Some customers hang a light closing sheet over the open side of their delivery robot. At the rear edge of the opening the sheet needs something to rest against, so that wind or a hand doesn't push it into the goods. Two small rests on each side do this, 160 a year in all.

Each one sits on a flat, painted bevel, about 44 mm deep from the bay's edge to the outside. Its middle is 28 mm from the bay's edge. The sheet comes from outside and is up to 3 mm thick; its edge should land on the rest and be stopped on the bay's side by a step of 2 to 4 mm.

The bevel is a 3 mm wall that we don't want to drill. A push is 20 N at most. Parcels pass close by, so keep the whole thing under 10 mm high and without sharp corners.

It needs a land for the sheet's edge and a step behind it, and no more. I make a plate of 22 x 22 mm, 4 thick, with a rib along the side toward the bay. The rib is centred on the plate's edge and reaches 2.5 mm past it, so the tab measures 24.5 x 22 mm in all. It is 5 mm wide and 7 high, so it stands 3 mm above the plate and stops the sheet. In front of it, 18.5 mm of flat land remains, enough for a sheet that hangs a little out of place.

The wall isn't to be drilled, so the tab is bonded. Over 537 mm² a 20 N push is only 0.04 MPa, which leaves ample margin for an imperfect joint.

PA12 printed from powder suits such a small piece: many fit in the gaps of a build, and no tool is needed. The corners are rounded in plan, 2 mm on the plate and 1 on the rib, and it is painted like the bevel. The upper edges of plate and rib have a 1 mm radius, as parcels and hands can catch on square ones. The step keeps 2 mm of upright face to stop the sheet.

CAD program (build123d, mm):

```python
"""Edge tab."""

from build123d import *

X, Y, Z = Vector(1, 0, 0), Vector(0, 1, 0), Vector(0, 0, 1)


def across(axis, at):
    """The sketch plane across an axis: (y, z) across x, (x, z) across y, (x, y) across z."""
    return {"x": Plane.YZ.offset(at), "y": Plane.XZ.offset(-at), "z": Plane.XY.offset(at)}[axis]


def outline(corners):
    """A sketch through corners (u, v), or (u, v, radius) where they are rounded."""
    with BuildSketch() as sketch:
        Polygon(*[corner[:2] for corner in corners], align=None)
        for u, v, radius in [corner for corner in corners if len(corner) == 3]:
            fillet(sketch.vertices().sort_by_distance((u, v, 0))[0], radius)
    return sketch.sketch


def prism(axis, start, end, shape, mode=Mode.ADD):
    sketch = outline(shape) if isinstance(shape, list) else shape
    extrude(across(axis, start) * sketch, amount=end - start, dir={"x": X, "y": Y, "z": Z}[axis], mode=mode)


with BuildPart() as tab:
    prism("y", -11, 11, [(-13.5, 0), (11, 0), (11, 4), (-8.5, 4), (-8.5, 7), (-13.5, 7)])  # the plate, with its rib toward the bay
    fillet(tab.edges().filter_by(Axis.Z).sort_by(Axis.X)[-2:], 2)  # the plate's corners
    upper = tab.edges().filter_by(lambda edge: edge.center().Z > 3)  # and the rib's upright corners
    fillet(upper.sort_by_distance((-8.5, 0, 4))[1:], 1)  # all but the nearest, the step's foot, which stays square

result = tab.part
```
